A washing drone needs a tank for 30 litres of water with mild detergent. It hangs between two frame beams. Datum: midway between them at the level of their tops, x forward.

- The beams' inner faces are 280 mm apart, and their centre lines are at y = ±155. On each lies a rubber pad, 144 × 20 mm and 10 mm high.
- Fore and aft, the frame leaves from x = -145 to 144.
- Four feet, 22 mm across with 12 mm pilots, join the tank to the beams at x = ±86, y = ±155.
- Two 84 mm filler necks with 70 mm openings are welded on at y = ±148, z = 128, tilted 35° outward. A 44 mm outlet neck with a 30 mm opening is welded on underneath, at the centre, z = -346.

A hard landing doubles the liquid's weight to 590 N. It stands in the sun. We need 40 a year.

For 40 tanks a year a blow-moulding tool can't be paid back, so this is rotationally moulded in HDPE, which welds to its necks. Detergents don't dissolve HDPE, but they can crack it where it is under stress, and sunlight makes it brittle. So it must be a UV-stabilised moulding grade with high resistance to stress cracking. The wall is 3 mm.

Below the beam tops the tank is 272 mm wide, and above them it spreads to 390. The step forms two shoulders that rest on the pads, where 590 N over 5,760 mm² is 0.1 MPa. With 280 mm of length and 484 of height this gives about 34 litres, some room above the 30.

The mould parts at mid-length and pulls fore and aft, so the sides taper both ways from a slightly raised band. The shoulders stay nearly level, to lie on the whole of their pads.

Large flat walls would bulge, so each end has an upright flute 9 mm deep and each side a shallow waist. Raised flat pads give the necks a true face to weld on. Neck openings and 12 mm foot pilots are cut after moulding.

The part in FreeCAD (millimetres):

```python
"""Tank. Z is measured from the ground, so the beams' tops lie at z = 555."""

import math

import FreeCAD as App
import Part
from FreeCAD import Vector

ARM_Z = 530
BOX = 50
BEAM_Y = 155
BEAM_HIGH = ARM_Z + BOX / 2
TANK_WALL = 3
TANK_SHOULDER = 564.5
SHOULDER_DRAFT = 1 / 200
TANK = [(45, 212, 40), (136, 236, 36), (136, 332, 36), (128, 350, 6), (128, 480, 6), (136, 498, 36),
        (136, TANK_SHOULDER, 7), (195, TANK_SHOULDER, 29), (195, 648, 34), (126, 696, 40)]
TANK_STATIONS = [(0, 0), (14, 0.4), (22, 4), (118, 6), (130, 9), (137, 15), (140, 24)]
FLUTE = [(150, 60, 0), (131, 22, 12)]  # half plan
NECK_AT = (146, 681)
NECK_TILT = 35
NECK_D = 84
NECK_HOLE = 70
NECK_SEAT = 3
SUMP_Z = TANK[0][1]
SUMP_D = 44
SUMP_HOLE = 30
FOOT_X = 86
FOOT_D = 22
FOOT_PILOT = 12
FOOT_H = TANK_SHOULDER + (FOOT_X - FOOT_D / 2) * SHOULDER_DRAFT - BEAM_HIGH


def whole(half):
    """A plan outline from its left half."""
    return half + [(x, -y, r) for x, y, r in half[::-1]]


def across(half):
    """A cross outline from its left half."""
    return half + [(-y, z, r) for y, z, r in half[::-1] if y]


def rounded(before, at, after, r):
    """Start, middle and end of the arc that rounds a corner."""
    if not r:
        return [at]
    a, b = (before - at).normalize(), (after - at).normalize()
    half = math.acos(a.dot(b)) / 2
    reach = r / math.tan(half)
    return [at + a * reach, at + (a + b).normalize() * (r / math.sin(half) - r), at + b * reach]


def outline(corners, point=Vector):
    """A closed wire through corners (u, v, radius); point puts (u, v) in space."""
    points = [point(u, v) for u, v, _ in corners]
    ends = [rounded(before, at, after, corner[2])
            for before, at, after, corner in zip(points[-1:] + points, points, points[1:] + points[:1], corners)]
    edges = []
    for this, following in zip(ends, ends[1:] + ends[:1]):
        if len(this) == 3:
            edges.append(Part.Arc(*this).toShape())
        edges.append(Part.LineSegment(this[-1], following[0]).toShape())
    return Part.Wire(edges)


def inset(corners, by):
    """Anticlockwise rounded corners, moved inward."""
    moved = []
    for before, (u, v, r), after in zip(corners[-1:] + corners, corners, corners[1:] + corners[:1]):
        a = Vector(u - before[0], v - before[1], 0).normalize()
        b = Vector(after[0] - u, after[1] - v, 0).normalize()
        shift = (a + b) * (by / (1 + a.dot(b)))
        moved.append((u - shift.y, v + shift.x, r and r - math.copysign(by, a.cross(b).z)))
    return moved


def turned(profile):
    """A body of revolution about Z from (radius, z)."""
    face = Part.Face(outline(profile, lambda u, v: Vector(u, 0, v)))
    return face.revolve(Vector(0, 0, 0), Vector(0, 0, 1), 360)


def neck_frames():
    """The two filler necks and the sump's, with thread and opening."""
    fillers = [(App.Placement(Vector(0, side * NECK_AT[0], NECK_AT[1]),
                              App.Rotation(Vector(1, 0, 0), -side * NECK_TILT)), NECK_D, NECK_HOLE)
               for side in (-1, 1)]
    sump = App.Placement(Vector(0, 0, SUMP_Z), App.Rotation(Vector(1, 0, 0), 180))
    return [*fillers, (sump, SUMP_D, SUMP_HOLE)]


def tank_form(wall=0):
    """The tank's outside, or with a wall its inside."""
    plan = [(x, -by, 0) for x, by in TANK_STATIONS[::-1]]
    stations = inset(across([(plan[0][0], -100, 0), *plan]), wall)[1:-1]
    # The shoulders stay level but for their draft, and lie on the whole of the pads.
    halves = [[(y, z + (z == TANK_SHOULDER) * (max(by, -TANK_STATIONS[3][1]) + abs(x) * SHOULDER_DRAFT), r)
               for y, z, r in TANK] for x, by, _ in across(plan)]
    sections = []
    for half, (x, by, _) in zip(halves, stations):
        sections.append(outline(inset(across(half), -by), lambda u, v: Vector(x, u, v)))
    form = Part.makeLoft(sections, True, True)
    flute = Part.Face(outline(inset(whole(FLUTE), -wall))).extrude(Vector(0, 0, 2 * TANK_SHOULDER))
    for turn in (0, 180):  # a flute stiffens each end face
        form = form.cut(flute.rotated(Vector(0, 0, 0), Vector(0, 0, 1), turn))
    for frame, d, _ in neck_frames():
        pad = [(-wall, -45, 0), (d / 2 + 24, -45, 0), (d / 2 + 6, NECK_SEAT, 6), (-wall, NECK_SEAT, 0)]
        boss = turned(inset(pad, wall))
        form = form.fuse(boss.transformed(frame.toMatrix()))
    return form.removeSplitter()


tank = tank_form().cut(tank_form(TANK_WALL))
for frame, _, opening in neck_frames():
    hole = Part.makeCylinder(opening / 2, 4 * TANK_WALL, Vector(0, 0, NECK_SEAT - 2 * TANK_WALL))
    tank = tank.cut(hole.transformed(frame.toMatrix()))
for x in (-FOOT_X, FOOT_X):
    for y in (-BEAM_Y, BEAM_Y):
        tank = tank.cut(Part.makeCylinder(FOOT_PILOT / 2, FOOT_H + 2 * TANK_WALL, Vector(x, y, BEAM_HIGH)))

result = tank
Part.show(result)
```
